When a small motor's rotor is glued up, fourteen magnets have to land at equal angles and at one height, and stay there while the adhesive sets. They line a steel ring of 20 mm bore. Each is 22 mm long and 0.8 mm thick and spans 19°, which leaves gaps of 6.7°, and their upper ends lie 2 mm below the rotor's cap. The magnets go in from the open lower end. A stator 18 mm across stands inside. Design the piece that locates them; it remains in the rotor at up to 8,750 rpm and must not disturb the magnets' field. The quantity is 4,000 a year.

I fill the 2 mm between magnets and cap with a flat ring, so that every magnet slides up and stops at the same height. Fourteen prongs hang from it into the gaps. Each spans 6.4° of the 6.7° available, about 0.05 mm of play, which sets the spacing without forcing a magnet.

The prongs are only 3 mm long. That is enough to guide one end of each magnet, whereas a prong 22 mm long with a section of about 1 × 0.8 mm would be hard to fill. The cage alone doesn't set the other end: 0.05 mm of play over 3 mm lets a magnet lean by 1°, and its lower end, some 20 mm further down, stray by about 0.35 mm to either side. So the magnets are glued with a loose comb in place: a polyethylene plug 18.2 mm across, with fourteen teeth of the same 6.4° along 18 mm of its length. It goes in from the open end, before the stator, with its teeth in the gaps, and comes out once the adhesive has set. Over 18 mm the same play allows a lean of only 0.17°, which keeps the lower ends within 0.1 mm of their places. Ring and prongs are 19.96 mm outside and as thick as the magnets, so the prongs keep the same 0.18 mm from the stator.

Glass-filled nylon is stiff and non-magnetic, and so many fine prongs suit a mould better than cutting. The gate sits on a prong's tip, where its scar lies free between two magnets. The cage is bonded in.

The model, in build123d:

```python
"""Magnet cage. Lies under the bell cap: the magnets slide up between its prongs and stop on its ring."""

from build123d import *

STATOR_Z = 2.3
STATOR_H = 22
GLUE_GAP = 0.02
MAGNETS, MAGNET_T, MAGNET_ANGLE = 14, 0.8, 19
PRONG_L, PRONG_ANGLE = 3, 6.4  # of the cage that spaces the magnets; a loose comb spaces their lower ends during gluing
PRONG_START = (MAGNET_ANGLE + 360 / MAGNETS - PRONG_ANGLE) / 2
RING_BORE = 20
RING_TOP = 26.3
BASE = (Align.CENTER, Align.CENTER, Align.MIN)

outer = RING_BORE / 2 - GLUE_GAP
with BuildPart() as prong:
    with BuildSketch(Plane.XZ):
        with Locations((outer, 0)):
            Rectangle(MAGNET_T, PRONG_L, align=(Align.MAX, Align.MAX))
    revolve(axis=Axis.Z, revolution_arc=PRONG_ANGLE)
with BuildPart() as cage:
    Cylinder(outer, RING_TOP - STATOR_Z - STATOR_H, align=BASE)
    Hole(outer - MAGNET_T)
    with PolarLocations(0, MAGNETS, PRONG_START):
        add(prong.part)

result = cage.part
```
